When a wet blast cabinet's side door is slammed, its sprung bolt rides over this part and drops in behind a roller, which then holds the door on its seal against a pull of about 75 N; 40 a year. Taking the wall's outer face, the door's front edge and the bolt's height as datums, the 20 mm bolt is centred 55 mm off the wall, reaches 24 mm ahead of the door and draws back 14 mm; it is bevelled toward the wall, and a flat on it, 63 mm off the wall, bears on the roller, 14 mm across and 21 mm long on a 6 mm pin. Two M6 studs stand in the wall 58 mm ahead of the door, 34 mm above and below the bolt, and the cabinet's front corner is 108 mm ahead.

The roller has to touch the bolt's flat, so its pin sits 63 + 7 = 70 mm off the wall. It is 20 mm ahead of the door, and the bolt's nose passes 4 mm beyond it. The keeper's rear face is 12 mm ahead of the door; the drawn bolt stops 10 mm ahead and swings clear.

The body is 42 mm high, with a 22 mm window right through it for bolt and roller. The 10 mm cheeks left on each side hold the pin at both ends. The window's 5.5 mm corners let a 10 mm cutter through the 34 mm depth.

The foot reaches forward of the body but not behind it, because the door covers the wall there, and its nuts stay within reach. It is 90 mm high and 6 mm thick. At the studs 75 N x 38 mm on 461 mm³ gives 6 MPa.

Milling it from one block of 304 keeps pin and foot in true relation and leaves no weld in the wet.

The model, in FreeCAD:

```python
"""Latch keeper. x runs back from the door's front edge, y up from the bolt's height, z out from the wall's outer face."""

import FreeCAD as App
import Part
from FreeCAD import Vector

M6 = (6, 1)
CLEAR = {M6: 6.6}  # holes for screws to ISO 273
DOOR_OUT = 35
BOLT_D = 20
BOLT_UP = 20
BOLT_FLAT = 2
LATCH_W = 42
FOOT_W = 90
LATCH_PIN = 6
KEEPER_STUDS, KEEPER_FOOT = [(-58, y) for y in (-34, 34)], 6
KEEPER_OUT, KEEPER_TOE, KEEPER_FRONT, KEEPER_REAR, ROLLER_D, ROLLER_X = 88, -72, -46, -12, 14, -20
KEEPER_WINDOW, KEEPER_WINDOW_Z, KEEPER_WINDOW_R = 22, (14, 82), 5.5

ROLLER_OUT = DOOR_OUT + BOLT_UP + BOLT_D / 2 - BOLT_FLAT + ROLLER_D / 2


def edges_along_x(shape, y, z):
    """The edges along x, z off the wall, on both sides at y and -y."""
    return [e for e in shape.Edges
            if abs(abs(e.CenterOfMass.y) - y) < 1e-4 and abs(e.CenterOfMass.z - z) < 1e-4]


half = LATCH_W / 2
depth = KEEPER_REAR - KEEPER_FRONT

side = [(FOOT_W / 2, 0), (FOOT_W / 2, KEEPER_FOOT), (half, KEEPER_FOOT), (half, KEEPER_OUT)]
points = [Vector(KEEPER_FRONT, y, z) for y, z in side + [(-y, z) for y, z in side[::-1]]]
keeper = Part.Face(Part.makePolygon(points + points[:1])).extrude(Vector(depth, 0, 0))
keeper = keeper.makeFillet(6.5, edges_along_x(keeper, half, KEEPER_FOOT))
keeper = keeper.makeFillet(4, edges_along_x(keeper, half, KEEPER_OUT))

toe = Part.makeBox(KEEPER_FRONT - KEEPER_TOE, FOOT_W, KEEPER_FOOT, Vector(KEEPER_TOE, -FOOT_W / 2, 0))
toe = toe.makeFillet(8, [e for e in toe.Edges
                         if abs(e.CenterOfMass.x - KEEPER_TOE) < 1e-4
                         and abs(abs(e.CenterOfMass.y) - FOOT_W / 2) < 1e-4])
keeper = keeper.fuse(toe).removeSplitter()

z0, z1 = KEEPER_WINDOW_Z
window = Part.makeBox(depth + 2, KEEPER_WINDOW, z1 - z0, Vector(KEEPER_FRONT - 1, -KEEPER_WINDOW / 2, z0))
window = window.makeFillet(KEEPER_WINDOW_R, [e for z in KEEPER_WINDOW_Z
                                             for e in edges_along_x(window, KEEPER_WINDOW / 2, z)])
keeper = keeper.cut(window)

pin = Part.makeCylinder(LATCH_PIN / 2, LATCH_W + 2, Vector(ROLLER_X, -half - 1, ROLLER_OUT), Vector(0, 1, 0))
studs = [Part.makeCylinder(CLEAR[M6] / 2, KEEPER_FOOT + 2, Vector(x, y, -1)) for x, y in KEEPER_STUDS]
for hole in [pin] + studs:
    keeper = keeper.cut(hole)

result = keeper.removeSplitter()
Part.show(result)
```
